Under the belly of a small quadcopter, eight M3 bolts clamp the arms. They have 90 degree countersunk heads, 6.72 mm across, and pass through 3.2 mm holes in a flat aluminium plate 2.5 mm thick. Design the piece between head and plate.

It has to spread the bolt's force over the plate and leave nothing that snags on grass or gravel when the craft slides in. The plate's underside is 3.0 mm above the ground, and the craft must not stand on its bolts. The nearest edge of the plate is 5.5 mm from a hole's centre.

Rotor thrust adds up to about 120 N to a bolt's pull. The bolts are undone whenever an arm is changed. Quantity: 2,400 a year.

A countersunk head can lie flush only if something thick enough surrounds it. The head's cone is (6.72 - 3) / 2 = 1.86 mm deep, so a 2.2 mm high washer takes it in without touching the plate. That leaves 0.8 mm to the ground.

The outside is 9.5 mm, which stays 0.75 mm inside the nearest edge of the plate. The foot bears on about 63 mm², so the 120 N from the rotor adds only 2 MPa to the pressure on the plate.

Below a 0.8 mm rim the side slopes in to 7.5 mm at the head, so stones and grass slide off. The hole is 3.2 mm, with a 90 degree countersink that matches the head.

It is turned from 6061-T6 bar: drilled, countersunk and parted off in one run, which suits 2,400 small round pieces. Black anodising protects it.

The part in FreeCAD (millimetres):

```python
"""Bolt washer. Drawn upside down: the foot, which bears on the plate's underside, is at z = 0, and +z points to the ground."""

import FreeCAD as App
import Part
from FreeCAD import Vector

M3_CLEAR = 3.2
CONE_D = 9.5
CONE_RIM = 0.8
WASHER_H, WASHER_TOP_D, SINK_D = 2.2, 7.5, 6.72  # countersink for ISO 10642 M3; under the craft

SINK_H = (SINK_D - M3_CLEAR) / 2  # 90 degree countersink

rim = Part.makeCylinder(CONE_D / 2, CONE_RIM)
cone = Part.makeCone(CONE_D / 2, WASHER_TOP_D / 2, WASHER_H - CONE_RIM, Vector(0, 0, CONE_RIM))
washer = rim.fuse(cone)

hole = Part.makeCylinder(M3_CLEAR / 2, WASHER_H + 2, Vector(0, 0, -1))
sink = Part.makeCone(M3_CLEAR / 2, SINK_D / 2, SINK_H, Vector(0, 0, WASHER_H - SINK_H))
washer = washer.cut(hole).cut(sink).removeSplitter()

result = washer
Part.show(result)
```
